Each side of a toy trolley's canvas shopping bag is closed by one of these, 20,000 a year, and helps to carry 2 kg of play food. It is sewn to a strip that forms the bag's front, bottom and back, whose taped inner faces are 125.6 mm apart and square to each other at the bottom. Measured up from the taped bottom, the front wall runs straight for 145 mm before it flares round a rod. From the rods the strip's taped tails hang back down inside the front and back walls, to 100 and 112 mm above the taped bottom; each leaves a 0.6 mm slit for a seam allowance and reaches 2.1 mm in from its wall's taped face. Seams take 10 mm of cloth and lie inside the bag, small hands reach in over the top edge, and the sewing room can't fold cloth across an existing fold.

It is the same sort of 0.5 mm canvas as a shopping bag needs throughout, cut flat on a die. Folded, it is 125.6 mm wide to fill the space between the walls and 138 mm high, which ends it 7 mm below the point where the front wall flares.

Along both sides and the bottom a 10 mm allowance turns inwards, to be sewn to the walls. The lower corners are cut out, so the allowances meet there without overlapping and the bag gets a square, boxed bottom. These edges are overlocked.

The top edge is seen and touched, so it gets a 10 mm hem folded flat to the inside. The hem stops 3 mm short of each side. It therefore never lies across a side fold, and the room can sew it as one straight turn. It also clears the tails by 0.9 mm, while the side allowances go into the slits behind them.

The part in CadQuery (millimetres):

```python
"""Gusset. Lies on z = 0 with its lower edge on y = 0; the hem, and seam allowances that meet in the corners, fold to +z."""

import cadquery as cq

RODS = [(-75, 332), (50, 344)]
CLOTH = 0.5  # canvas of 250 g/m2, drawn taut and without wrinkles
FOLD_R = CLOTH
SEAM_GAP = 0.05
SEAM, HEM_RELIEF = 10, 3  # seam allowance
GUSSET_H = 138
WALL_OFFSET = 2.5 * CLOTH + SEAM_GAP  # from under a rod to the wall's outside; two bindings and a gusset part wall and tail
WALL_Y = (RODS[0][0] - WALL_OFFSET, RODS[1][0] + WALL_OFFSET)
GUSSET_W = WALL_Y[1] - WALL_Y[0] - 4 * CLOTH

fold = FOLD_R + CLOTH
side = GUSSET_W / 2
across = (
    cq.Workplane("XZ", origin=(0, fold, 0))
    .moveTo(-side, fold + SEAM)
    .lineTo(-side, fold)
    .tangentArcPoint((fold, -fold))
    .lineTo(side - fold, 0)
    .tangentArcPoint((fold, fold))
    .lineTo(side, fold + SEAM)
    .lineTo(side - CLOTH, fold + SEAM)
    .lineTo(side - CLOTH, fold)
    .tangentArcPoint((-FOLD_R, -FOLD_R))
    .lineTo(fold - side, CLOTH)
    .tangentArcPoint((-FOLD_R, FOLD_R))
    .lineTo(CLOTH - side, fold + SEAM)
    .close()
    .extrude(-(GUSSET_H - 2 * fold))
)
bottom = (
    cq.Workplane("YZ")
    .moveTo(0, fold + SEAM)
    .lineTo(0, fold)
    .radiusArc((fold, 0), -fold)
    .lineTo(fold, CLOTH)
    .radiusArc((CLOTH, fold), FOLD_R)
    .lineTo(CLOTH, fold + SEAM)
    .close()
    .extrude(side - fold, both=True)
)
hem = (
    cq.Workplane("YZ")
    .moveTo(GUSSET_H - fold, 0)
    .threePointArc((GUSSET_H, fold), (GUSSET_H - fold, 2 * fold))
    .hLine(-SEAM)
    .vLine(-CLOTH)
    .hLine(SEAM)
    .threePointArc((GUSSET_H - CLOTH, fold), (GUSSET_H - fold, CLOTH))
    .close()
    .extrude(side - HEM_RELIEF, both=True)
)

# the allowances, inside the bag, are overlocked
result = across.union(bottom).union(hem)
```
